- Column that lifts a small robot arm above the plate racks on a cleanroom robot's deck.
- Datum: centre of the deck face; angles from the robot's front.
- Ends: bolt rings, 122.7 mm outside and 9.5 mm thick, are welded inside, flush with z 0 and z 181.
- The arm's foot on top is 129 mm across.
- The arm's wires rise through the middle.
- A code reader's cable leaves at 27°, z 129, through a push-in grommet for a 10 mm hole.
- Peak moment from the arm 107 N m. Its tool works about 700 mm out, and the column may add no more than 0.1 mm of movement there.
- Surroundings wiped with alcohol and peroxide every day.
- 100 a year.

Stiffness and a wipeable surface matter here, strength hardly. A round tube gives both, without corners: 127 mm outside, 2 mm wall, 316, sawn to 181 mm and polished. It fits the rings with 0.15 mm all round for welding, and sits 1 mm inside the edge of the arm's foot.

Its second moment of area is about π x 62.5³ x 2 = 1.53 million mm⁴. Under 107 N m the column's top tilts by 107,000 x 181 / (193,000 x 1.53 million) = 0.000065 rad. At 700 mm that is 0.05 mm, half of what is allowed. Bending stress is only 4.4 MPa, so the single 10 mm cable hole does no harm.

A square column would be as stiff but would give the wipe four edges to miss.

The part in CadQuery (millimetres):

```python
"""Pedestal."""

import math
import cadquery as cq

PLATE = 3.04
DECK_Z = 588
PEDESTAL_D = 127
PEDESTAL_WALL = 2
PEDESTAL_H = 181
READER_ANGLE = 27
READER_Z = 690
READER = (50, 50, 48)
GROMMET = 10


def polar(r, angle, z=0):
    return (r * math.cos(math.radians(angle)), r * math.sin(math.radians(angle)), z)


READER_WIRE_Z = READER_Z + PLATE + READER[2] / 2

wire_hole = (
    cq.Workplane(
        cq.Plane(
            origin=polar(PEDESTAL_D / 2, READER_ANGLE, READER_WIRE_Z - DECK_Z),
            xDir=(0, 0, 1),
            normal=polar(1, READER_ANGLE),
        )
    )
    .circle(GROMMET / 2)
    .extrude(-2 * PEDESTAL_WALL)
)

result = (
    cq.Workplane("XY")
    .circle(PEDESTAL_D / 2)
    .circle(PEDESTAL_D / 2 - PEDESTAL_WALL)
    .extrude(PEDESTAL_H)
    .cut(wire_hole)
)
```
